The top panel of a toy excavator's bucket does two jobs: it closes the bucket, and it is the only link to the stick.

Zero is the middle of its rear edge. The bucket's side plates, 2.5 mm thick, stand 45 apart. Each has a slot 8.2 × 2.7 mm, centred 13.5 forward of zero, with a 2.3 × 6 screw from outside. The next panel of the bucket begins 27.3 forward.

The stick ends in two forked plates, each 2.5 thick, with inner faces 16.2 apart. Each fork is 15 deep, 2.25 wide near its tips and 2.7 behind, and slides over the panel from the rear. The bucket must sit in the middle of the stick and not creep sideways. Bucket and load weigh 0.3 N. A child pulls it off by hand. 20,000 a year.

The forks decide the thickness. A 2.5 mm sheet is pinched by 0.25 mm at their tips and free behind, so I use plywood of that gauge, laser-cut.

Friction alone would let the bucket creep sideways. Two notches in the rear edge, 9.35 mm either side of the middle, stop that. They are 2.7 wide for the 2.5 mm fork plates, and 1.5 deep, so the floors of the forks sit in them. Chamfers of 0.4 mm at their mouths help a child find the place.

The panel is 27 mm long and 45 wide. A tab 8 wide at each side enters the side plate and ends 0.2 short of its outer face, so the screw draws the joint tight. The screw cuts its thread into the walls of a 1.6 mm slit, which runs 4 mm past the shoulder and so clears the screw's point.

CAD program (build123d, mm):

```python
"""Bucket top."""

from build123d import *

PLY = 2.5
TAB_PLAY, TAB_R = 0.2, 0.6  # the rounded corners lead a tab into its slot
SLOT_W = PLY + TAB_PLAY
TAB_SHORT = 0.2  # a screwed tab ends below the face, so that the screw draws the shoulder tight
SLIT_W, SLIT_DEPTH = 1.6, 6.5  # the screw cuts its thread into the slit's two walls
WIDE_TAB = 8
CYLINDER = dict(ml=3, ticks=30, long_every=5, bore=9, outside=10.4, length=68, flange=(12, 14, 21),
                piston=6, lips=2, rod=80.5, rib=0.7, neck=(18, 6), thumb=12.5)
BUCKET_W = 45
TOP_PANEL = 27
NOTCH_DEPTH, NOTCH_LEAD = 1.5, 0.4  # the forks' roots fill two notches of the top panel, and centre the bucket
SIDE_PLAY = 0.3  # the gap on the inner side of each of the stick's plates
CRADLE_Y = (CYLINDER["outside"] + TAB_PLAY) / 2
STICK_Y = CRADLE_Y + PLY + SIDE_PLAY


def slit_tabs(half_width):
    """Both tabs of a panel that is screwed between two plates, and their slits."""
    with BuildSketch() as tabs:
        RectangleRounded(WIDE_TAB, 2 * (half_width + PLY - TAB_SHORT), TAB_R)
    with BuildSketch() as slits:
        with GridLocations(0, 2 * (half_width + PLY) - SLIT_DEPTH, 1, 2):
            Rectangle(SLIT_W, SLIT_DEPTH)
    return tabs.sketch, slits.sketch


tabs, slits = slit_tabs(BUCKET_W / 2)
with BuildPart() as panel:
    with BuildSketch() as outline:
        with Locations((TOP_PANEL / 2, 0)):
            Rectangle(TOP_PANEL, BUCKET_W)
            add(tabs)
            add(slits, mode=Mode.SUBTRACT)
        with GridLocations(0, 2 * STICK_Y + PLY, 1, 2):
            Rectangle(2 * NOTCH_DEPTH, SLOT_W, mode=Mode.SUBTRACT)
        chamfer(outline.vertices().group_by(Axis.X)[0].sort_by(Axis.Y)[1:-1], NOTCH_LEAD)
    extrude(amount=PLY)

result = panel.part
```
